This wall stands behind a centrifuge's console and carries both lid locks and the electrics. Millimetres: x from the middle, y back from the wall's front face, z from the bench.

Tray rim: M5 at z 33, x 0 and ±328; the tray's floor is at z 18, with a 3 mm inside bend up to the rim. Housing sides, 710 apart: M5 at y 56.5, z 33. Deck underside: z 298.5. Keep 10 clear of the guard, radius 260 about x 68, y 286.5.

Locks at x ±290, y 38.5: 16 mm bushes above, with a 17.6 mm lip down to z 296.5; claw tops at z 294.3, each needing a 4 mm stop pin, 32.5 right of the lock at y 62.3, and an end switch on M2, 22.7 right at y 14.2 and 29.7 right at y 20.7; shelves on M5 at z 260, 12 left and 48 right; 5 mm hexagon release keys through 10 mm holes in the housing's sides, z 256.8. One lock may pull up with 200 N.

Console, M5 (x/z): −170/280, 200/280, ±300/58, 0/58, −300/225. Plinth, M5: ±260/29.

Units, M4: −205/83, −205/217, −110/120, −110/180, 245/53, 245/137. Board, M3: 110 × 60 about 275/185. Screen cable: 170/190, in a grommet for a 22 mm hole.

3,000 a year.

The wall has to hold many things in fixed places and keep the lock switches steady, so it is one laser-cut and bent sheet of 2.5 mm mild steel, zinc plated.

A top flange 90 mm deep lies 0.2 mm above the claws. It carries their stop pins and end switches, and it catches a claw that is pulled up. With 200 N acting 38 mm from the wall, an 80 mm width of flange sees 200 × 38 / 83 = 92 MPa. The bend alone does not hold the 0.2 mm: 0.5° out, it moves the flange 85 × tan 0.5° = 0.7 mm at the claws' far edge, and they would jam. So each shelf must be set with a 0.2 mm feeler between claw and flange, over the claw's whole turn, before its M5 screws are tightened; their 6.6 mm holes give 0.8 mm up or down. Side flanges 70 mm deep stiffen the wall and take the housing screws. They stop at z 274.3, below the top flange, so the bends do not meet.

The top flange is cut to a 270 mm radius about the spindle, which leaves the guard its 10 mm. Holes of 19 mm clear the striker bushes, and 12 mm holes let the release keys through. Clinch nuts on the inside serve the rim and housing screws, which enter from outside, because nobody can hold a loose nut behind the electrics. Those for the units go on the front face, which the console covers, as their screws enter from behind.

The model, in CadQuery:

```python
"""Front wall. Its front face, the brief's y 0, lies at y -268.5 here; x and z are the brief's."""

import cadquery as cq

WIDTH = 720
FOOT_H, RIM_Z, DECK_Z = 15, 43, 300
TRAY_T, SKIN_T, WALL_T = 3, 1.5, 2.5
FLOOR_Z, UNDER_DECK = FOOT_H + TRAY_T, DECK_Z - SKIN_T
SIDE, NEST_PLAY = WIDTH / 2 - TRAY_T, 0.4  # inside the tray's rim; play for bends and paint between rim, housing and walls
WALL_X = SIDE - SKIN_T - 2 * NEST_PLAY
WALL_Y = -266  # inner face of the front wall
SEAM_Y = WALL_Y - WALL_T
WALL_Z, WALL_RETURN = FLOOR_Z + 3.5, 70  # lower edge and side flanges of the walls
RIM_SCREW_Z, RIM_SCREW_X, RIM_SCREW_Y = 33, (-328, 0, 328), -212
M6 = 6.6
CLINCH = {3: 4.2, 4: 5.4, 5: 6.4}  # holes for self-clinching nuts and, at 3, standoffs
FASCIA_BOSSES = [(-170, 280), (200, 280), (-300, 225), (-300, 58), (0, 58), (300, 58)]  # x, z
PLINTH_BOSSES = [(x, (FOOT_H + RIM_Z) / 2) for x in (-260, 260)]
AXIS_X, AXIS_Y = 68, 18
GUARD_R = 255
GUARD_T = 5
STRIKER_X = 290
STRIKER_Y = -230
BUSH_D = 16
CLAW_X = 36
CLAW_T = 8
CLAW_TURN = 55
CLAW_CLEAR = 12
CLAW_MOUTH = 20
CLAW_BACK = -45
STOP_PIN_R = 24
FRONT_TOP = UNDER_DECK - 1.5
FLANGE_Z = FRONT_TOP - WALL_T
CLAW_Z = FLANGE_Z - 0.2 - CLAW_T
SHELF_Z = CLAW_Z - 12
SHELF_SCREW_X, SHELF_SCREW_Z, RELEASE_Z, RELEASE_D = (-12, 48), 260, SHELF_Z - 17.5, 10
SWITCH_PITCH = 9.5
LEVER_PRESSED = (7, 8.7)  # midway between the switching point, 9.1, and the end of travel, 8.3
INVERTER, RELAY, SUPPLY = (-205, 150, 120), (-110, 150, 46), (245, 95, 70)  # x, z, height
BOARD_AT = (275, 185)
BOARD_HOLES = (110, 60)
CABLE_HOLE_AT = (170, 190)
CABLE_HOLE_D = 22
SIDES = (-1, 1)


def turned(x, y, angle):
    """A place in plan, turned about the vertical."""
    return cq.Location((x, y, 0), (0, 0, 1), angle)


def points(places):
    return [place.toTuple()[0][:2] for place in places]


# Hole positions in the top flange: x, y
LOCKS = [cq.Location((s * STRIKER_X, STRIKER_Y, 0)) for s in SIDES]
CLAW_STOPS = [
    lock * turned(CLAW_X, 0, 180 - CLAW_CLEAR - CLAW_MOUTH + CLAW_BACK) * cq.Location((STOP_PIN_R, -2, 0))
    for lock in LOCKS
]
SWITCH_HOLES = [
    lock
    * turned(CLAW_X, 0, CLAW_TURN - CLAW_CLEAR)
    * cq.Location((LEVER_PRESSED[0] - 28.5 + s * SWITCH_PITCH / 2, -LEVER_PRESSED[1], 0))
    for lock in LOCKS
    for s in SIDES
]

# Hole positions in the upright wall: x, z
FRONT_SCREWS = [(x, RIM_SCREW_Z) for x in RIM_SCREW_X]
SHELF_SCREWS = [(s * STRIKER_X + x, SHELF_SCREW_Z) for s in SIDES for x in SHELF_SCREW_X]
UNIT_SCREWS = [(x, z + s * (height / 2 + 7)) for x, z, height in (INVERTER, RELAY, SUPPLY) for s in SIDES]
STANDOFFS = [
    (BOARD_AT[0] + i * BOARD_HOLES[0] / 2, BOARD_AT[1] + j * BOARD_HOLES[1] / 2) for i in SIDES for j in SIDES
]


def block(width, y, depth, top):
    """A block standing on the lower edge of the wall, centred in x, with its front at y."""
    return cq.Workplane(origin=(0, y, WALL_Z)).box(width, depth, top - WALL_Z, centered=(True, False, False))


# Wall with a flange inside each side of the housing
channel = (
    block(2 * WALL_X, SEAM_Y, WALL_RETURN, SHELF_Z)
    .edges("|Z and <Y")
    .fillet(2 * WALL_T)
    .cut(block(2 * (WALL_X - WALL_T), WALL_Y, WALL_RETURN, SHELF_Z).edges("|Z and <Y").fillet(WALL_T))
)

# Wall with the flange under the deck
top_width = 2 * (WALL_X - 2 * WALL_T)
front = (
    block(top_width, SEAM_Y, 90, FRONT_TOP)
    .edges("<Y and >Z")
    .fillet(2 * WALL_T)
    .cut(block(top_width, WALL_Y, 90, FLANGE_Z).edges("<Y and >Z").fillet(WALL_T))
    .union(channel)
)

# Holes in the top flange
front = (
    front.copyWorkplane(cq.Workplane("XY", origin=(0, 0, FRONT_TOP)))
    .pushPoints([(AXIS_X, AXIS_Y)])
    .hole(2 * (GUARD_R + GUARD_T + 10), WALL_T)  # room for the guard to give
    .pushPoints(points(LOCKS))
    .hole(BUSH_D + 3, WALL_T)
    .pushPoints(points(CLAW_STOPS))
    .hole(4, WALL_T)
    .pushPoints(points(SWITCH_HOLES))
    .hole(2, WALL_T)
)

# Holes across both side flanges
front = (
    front.copyWorkplane(cq.Workplane("YZ", origin=(SIDE, 0, 0)))
    .pushPoints([(STRIKER_Y, RELEASE_Z)])
    .hole(RELEASE_D + 2, 2 * SIDE)
    .pushPoints([(RIM_SCREW_Y, RIM_SCREW_Z)])
    .hole(CLINCH[5], 2 * SIDE)
)

# Holes in the upright wall
front = (
    front.copyWorkplane(cq.Workplane("XZ", origin=(0, SEAM_Y, 0)))
    .pushPoints([CABLE_HOLE_AT])
    .hole(CABLE_HOLE_D, WALL_T)
    .pushPoints(FASCIA_BOSSES + PLINTH_BOSSES + SHELF_SCREWS)
    .hole(M6, WALL_T)
    .pushPoints(STANDOFFS)
    .hole(CLINCH[3], WALL_T)
    .pushPoints(FRONT_SCREWS)
    .hole(CLINCH[5], WALL_T)
    .pushPoints(UNIT_SCREWS)
    .hole(CLINCH[4], WALL_T)
)

result = front
```
